Design the rod of an upright hydraulic lift cylinder. It pushes up a head that carries two chain sheaves.

- The cylinder's bore is 60 mm. The gland, its wiper and the sockets at both ends will be bored to suit the rod.
- From its seat in the piston to the floor of the head's socket is 881 mm.
- An M16 screw comes up through the piston on the axis and reaches 27 mm into the rod.
- Thrust is at most 25.4 kN, with a stroke of 750 mm.
- At full stroke the sheave pin is 1,835 mm above the cylinder's foot, and nothing guides the head sideways.
- The rod runs in the open, in workshop dust, and slides through a wiper about 40 times a shift.
- Two are needed each year.

Buckling sets the diameter. I treat the whole height as a free column of the rod's own section, which is cautious because the tube is stiffer. A 50 mm rod then buckles at π² × 210,000 × 306,800 / (4 × 1,835²) = 47 kN, 1.9 times the thrust. On the same count a 40 mm rod gives 19 kN, less than the load. Much above 50 mm, the gland would have no wall left inside a 60 mm bore.

The surface must survive dust and a wiper, so I saw hardened shaft steel to 881 mm, turn its ends and have it hard chromed.

The lower end has an M16 thread 32 mm deep, which takes the piston's screw with some to spare. A 1 mm chamfer there enters the piston, and a 2 mm one at the top leads the wiper on without cutting it.

CAD program (CadQuery, mm):

```python
"""Ram."""

import cadquery as cq

DECK_Z = 205
LIFT_DOWN = 1000
RAM_D = 50
BASE_H = 50
BASE_SPIGOT = 10
PISTON_H = 45
PISTON_SOCKET = 6
PISTON_Z = DECK_Z + BASE_H + BASE_SPIGOT + LIFT_DOWN / 2
CROSSHEAD_Z = 1640
CROSSHEAD_SOCKET = 45
RAM_L = CROSSHEAD_Z + CROSSHEAD_SOCKET - (PISTON_Z + PISTON_H - PISTON_SOCKET)
PITCH = {16: 2}
TAP_DRILL = {16: 14}
THREAD = {16: 32}  # depth of a blind thread


def tapped(d):
    """A blind thread up from z = 0, drilled three pitches deeper."""
    depth = THREAD[d]
    drill = TAP_DRILL[d]
    drill_depth = depth + 3 * PITCH[d]
    return (
        cq.Workplane("XZ")
        .polyline([
            (0, 0),
            (d / 2, 0),
            (d / 2, depth),
            (drill / 2, depth),
            (drill / 2, drill_depth),
            (0, drill_depth + 0.3 * drill),
        ])
        .close()
        .revolve(360, (0, 0), (0, 1))
    )


ram = (
    cq.Workplane("XY")
    .circle(RAM_D / 2)
    .extrude(RAM_L)
    .faces("<Z").edges().chamfer(1)
    .faces(">Z").edges().chamfer(2)  # leads the wiper on
    .cut(tapped(16))
)

result = ram
```
